Staff lift this cover off a delivery robot's nose, without tools, to reach a key that opens the lockers when the battery is dead. From the floor and the robot's middle plane, the nose is an ABS skin of 800 mm radius with an opening 366 mm wide, its arched lower edge 594 mm up in the middle, and open at the top, 771 mm up, where the roof's foam hangs down to 769.4 mm until it is pressed; a weather wall, its top 769 mm up, lies 4.1 mm behind the skin and has magnets 140 mm either side, 640 and 724 mm up, sunk to 5 mm behind the skin; a 1 mm steel tether for the cover comes through the wall 90 mm to the robot's right, 650 mm up; the key's cylinder stands to 3.2 mm behind the skin, and a camera's round-ended pane, 41 x 133 mm and centred 688 mm up, must be left free. It sits in sun and rain, and 60 are needed a year.

The weather wall keeps the water out except at its top, which ends 0.4 mm short of the roof's foam. There the cover's top edge seals, pressed 1.6 mm into the foam, so the cover goes in top edge first. Otherwise this piece only has to cover, lie flush and come off by hand. It is ABS like the nose, so both grow alike in the sun. The sheet is 3 mm thick: a 4 mm one would foul the key's cylinder.

It is cut flat and bent hot over a form to the nose's radius, which costs one simple form. Its outline is 1 mm smaller than the opening, with 42 mm radii at the lower corners. The camera's cut-out is 42 x 134 mm and leaves 0.5 mm round the pane.

Four magnets, 10 mm across and 2 mm thick, are glued to its back and meet those in the wall, which sets the cover flush, so no screw shows. The tether's last 30 mm are glued flat to the back, in the 1.1 mm between cover and wall, so that a cover knocked off on the road stays with the robot. A flush cover gives no grip, so each side has a finger notch 10 mm deep and 83 mm high. Only the outside is painted, which leaves bare ABS for the glue.

CAD program (CadQuery, mm):

```python
"""Hatch."""

import cadquery as cq

COVER_T = 3
HALF_L = 472
END_R = 800
END_CENTRE = END_R - HALF_L
SHELL_TOP = 771
HATCH_HALF = 182
HATCH_LOW = 595
HATCH_SAG = 18
HATCH_R = 42
NOTCH_W, NOTCH_Z = 10, (667, 750)
WINDOW_W = 42
WINDOW_H = 134
WINDOW_Z = 688
ROOF_TOP = 803
BOTH = (1, -1)

outline = (
    cq.Workplane("XZ")
    .moveTo(-HATCH_HALF, HATCH_LOW + HATCH_SAG)
    .threePointArc((0, HATCH_LOW), (HATCH_HALF, HATCH_LOW + HATCH_SAG))
    .lineTo(HATCH_HALF, SHELL_TOP)
    .lineTo(-HATCH_HALF, SHELL_TOP)
    .close()
    .extrude(END_R)
    .edges("|Y")
    .edges("<Z")
    .fillet(HATCH_R)
)

# finger notches
notches = (
    cq.Workplane("XZ")
    .pushPoints([(k * HATCH_HALF, sum(NOTCH_Z) / 2) for k in BOTH])
    .rect(2 * NOTCH_W, NOTCH_Z[1] - NOTCH_Z[0])
    .extrude(END_R)
    .edges("|Y")
    .fillet(4)
)

window = (
    cq.Workplane("XZ")
    .center(0, WINDOW_Z)
    .slot2D(WINDOW_H, WINDOW_W, 90)
    .extrude(END_R)
)

# A panel bent to the nose, with edges square to its faces
nose = cq.Workplane("XY", origin=(0, END_CENTRE, 0)).circle(END_R).extrude(ROOF_TOP)
skin = nose.intersect(outline.cut(notches).cut(window)).faces("<Y").val().clean()

result = cq.Workplane(obj=skin.thicken(-COVER_T))
```
